Between a hot duct and the painted roof above it there is a 23 mm gap. Fill it, so that 200 °C below gives less than 65 °C on top in a 25 °C room.

The duct's top is flat between x = ±177 and the roof's underside is flat to about x = ±185; side insulation meets yours there. Lengthwise the hood is 509 mm clear inside. Nothing presses on the filling but the two sheets and some nuts under the roof.

Measured from the centre, these pass through: a turning 12 mm shaft at (0, 0); 7.1 mm standoffs at (±70, ±110); conduits with 20 mm necks at (±160, -156), where no hot air should leak up; and M6 probe fittings, with nuts 11 mm across under the roof, at (108, -10) and (108, 40). Nine more nuts under the roof only press into the filling: M6 ones at (±46.7, ±46.7), (±160, -94) and (±160, -218), and an M4 one at (-161, 232). With their screws they reach up to 5.4 mm down. Production is 300 hoods a year.

Glass-fibre felt bears the heat and comes as 12 mm mat. With 0.05 W/m K in the felt and 10 W/m² K above the roof, two layers pass 175 / (0.46 + 0.10) = 312 W/m² and leave the roof at about 56 °C. One layer would leave it at about 76 °C.

So this piece is one layer, and each hood takes two alike, 600 a year. Together they are 24 mm thick and are squeezed by 1 mm, which holds them without glue.

Each mat is 366 × 509 mm, cut with all its holes in one stroke of a steel-rule die. The shaft's hole is 18 mm, so that no fibre touches it. Standoffs get 12 mm and probes 14 mm, which clears their nuts. The conduits' holes are 19.4 mm, slightly under their necks, so the felt closes round them. The nine other nuts get no holes, as they sink into the soft upper mat. Even where they leave only 17.6 mm of felt, the roof stays at about 64 °C.

The part in OpenSCAD (millimetres):

```openscad
// Roof insulation.

$fn = 96;

PANEL = 1.5;
HOOD_L = 512;
HOOD_IN = HOOD_L / 2 - PANEL;
WOOL = 12;
WOOL_L = 2 * HOOD_IN;
ROOF_WOOL = 366;
LINER_SCREWS = [for (x = [-70, 70], y = [-110, 110]) [x, y]];
FAN_SHAFT = 12;
PROBES = [[108, -10], [108, 40]];
BOX_Y = -156;
POST_X = 160;
CONDUITS = [[-POST_X, 0], [POST_X, 0]];
CONDUIT_NECK = 20;
ROOF_CONDUITS = [for (p = CONDUITS) [p.x, BOX_Y + p.y]];

// What passes through roof, felt and duct alike
module roof_holes(probe, hanger, play) {
    circle(d = FAN_SHAFT + 6);
    for (p = ROOF_CONDUITS) translate(p) circle(d = CONDUIT_NECK + play);
    for (p = PROBES) translate(p) circle(d = probe);
    for (p = LINER_SCREWS) translate(p) circle(d = hanger);
}

module mat() {
    linear_extrude(WOOL)
        difference() {
            square([ROOF_WOOL, WOOL_L], center = true);
            roof_holes(14, 12, -0.6);
        }
}

mat();
```
